Behind each carrying handle of a 32 kg cleaning robot, something has to take the lift to the frame, because the end cover is only 1.5 mm sheet. Please design it for one hand; the opposite hand will be mirrored.

Datum: x outward from the frame plate's face, y from the robot's middle, z up from the wheels' running plane. The plate has M5 threads at y = 144, z = 165 and 205, and ends at y = 154. The cover's outer face starts at x = 149, z = 258 and leans in 15 degrees toward the bottom; it is flat up to y = 130. The handle sits on it, 150 long, with two M6 screws at y = 118, 31 and 159 down the face. They come from outside, and nobody can hold a nut behind.

The grip is about 160 out from the plate and must take 150 N upward. Outdoors, under the cover. 600 a year.

The grip's 150 N at 160 mm makes 24 N·m at the plate, in the vertical plane. A flat web standing in that plane carries it with little metal, so I use 2 mm 5052 sheet, laser-cut and bent twice.

The plate's threads lie outboard of the handle's screws, at y = 144 against 118. A web at y = 132 passes between them, with one flange turned each way: a Z. The foot is 60 high on the plate. The seat follows the 15 degree lean and runs the handle's full 150, so it backs the cover behind both of the handle's screws.

The web grows from foot to seat, and a 64 mm hole lightens its middle. At the foot, 2 × 60 mm sees about 20 MPa. The lower M5 screw, 50 below the foot's top edge, is pulled with roughly 480 N; the bent foot around it is the place to watch in a lift test. M6 clinch nuts in the seat hold the handle's screws from behind.

The part in build123d (millimetres):

```python
"""Handle strut. Z of sheet that carries a handle's load to the outer plate. Origin: on the plate's face and the web's outer face."""

from build123d import *

LENGTH = 1480
TOP = 258
SKIN = 1.5
LEAN = 15
HANDLE_Y, HANDLE_DOWN = 118, 95             # "down": along the end face from its top edge
HANDLE_L = 150
HANDLE_PITCH = 128
STRUT_T, STRUT_Y, STRUT_FOOT_W, STRUT_SEAT_W, STRUT_SCREW_Y, STRUT_SCREW_ZS = 2, 132, 22, 26, 144, (165, 205)
STRUT_HOLE_AT, STRUT_HOLE = (76, 174), 64
CLEAR = {3: 3.4, 4: 4.5, 5: 5.5, 6: 6.6, 8: 9}
CLINCH_HOLE_M6 = 8.75
OUTER_X = 585
OUTER_T = 6
OUTER_FACE = OUTER_X + OUTER_T
CUT = Mode.SUBTRACT


def folded(points, thickness, radius, plane=Plane.XY):
    """Section of bent sheet along its middle line."""
    with BuildSketch(plane) as section:
        with BuildLine():
            FilletPolyline(*points, radius=[r + thickness / 2 for r in radius] if isinstance(radius, list) else radius + thickness / 2)
        trace(line_width=thickness)
    return section.sketch


END_FACE = Rot(0, LEAN, 0)                  # x out of the end face, z up along it


def on_end_face(down, out):
    """x and z of a point that lies so far down an end face and so far out of it."""
    point = (Pos(LENGTH / 2, 0, TOP) * END_FACE * Pos(out, 0, -down)).position
    return point.X, point.Z


STRUT_FOLD, STRUT_FOOT = 2 * STRUT_T, (STRUT_SCREW_ZS[0] - 10, STRUT_SCREW_ZS[1] + 10)
STRUT_SEAT = (HANDLE_DOWN - HANDLE_L / 2, HANDLE_DOWN + HANDLE_L / 2)


def strut_web():
    """The strut's web between its two bends: x from the outer plate, y above the running plane."""
    far = [on_end_face(down, -SKIN - STRUT_FOLD - back) for down, back in ((STRUT_SEAT[1], 8), (STRUT_SEAT[1], 0), (STRUT_SEAT[0], 0), (STRUT_SEAT[0], 8))]
    with BuildSketch() as web:
        Polygon((STRUT_FOLD, STRUT_FOOT[0]), (STRUT_FOLD + 8, STRUT_FOOT[0]), *[(x - OUTER_FACE, z) for x, z in far],
                (STRUT_FOLD + 8, STRUT_FOOT[1]), (STRUT_FOLD, STRUT_FOOT[1]), align=None)
        with Locations(STRUT_HOLE_AT):
            Circle(STRUT_HOLE / 2, mode=CUT)
    return web.sketch


mid, lean = -STRUT_T / 2, Pos(LENGTH / 2 - OUTER_FACE, 0, TOP) * END_FACE * Pos(-SKIN)
with BuildPart() as strut:
    with BuildSketch(Plane.XZ):
        add(strut_web())
    extrude(amount=STRUT_T)
    extrude(folded([(-mid, STRUT_FOOT_W), (-mid, mid), (STRUT_FOLD + 2, mid)], STRUT_T, STRUT_T, Plane.XY.offset(STRUT_FOOT[0])), STRUT_FOOT[1] - STRUT_FOOT[0], dir=(0, 0, 1))
    seat = Plane(lean).offset(-STRUT_SEAT[1])
    extrude(folded([(mid, -STRUT_SEAT_W), (mid, mid), (-STRUT_FOLD - 2, mid)], STRUT_T, STRUT_T, seat), HANDLE_L, dir=seat.z_dir)
    with Locations(*[Pos(0, STRUT_SCREW_Y - STRUT_Y, z) * Rot(0, 90, 0) for z in STRUT_SCREW_ZS]):
        Cylinder(CLEAR[5] / 2, 2 * STRUT_T, mode=CUT)
    with Locations(*[lean * Pos(0, HANDLE_Y - STRUT_Y, s * HANDLE_PITCH / 2 - HANDLE_DOWN) * Rot(0, 90, 0) for s in (-1, 1)]):
        Cylinder(CLINCH_HOLE_M6 / 2, 2 * STRUT_T, mode=CUT)

result = strut.part
```
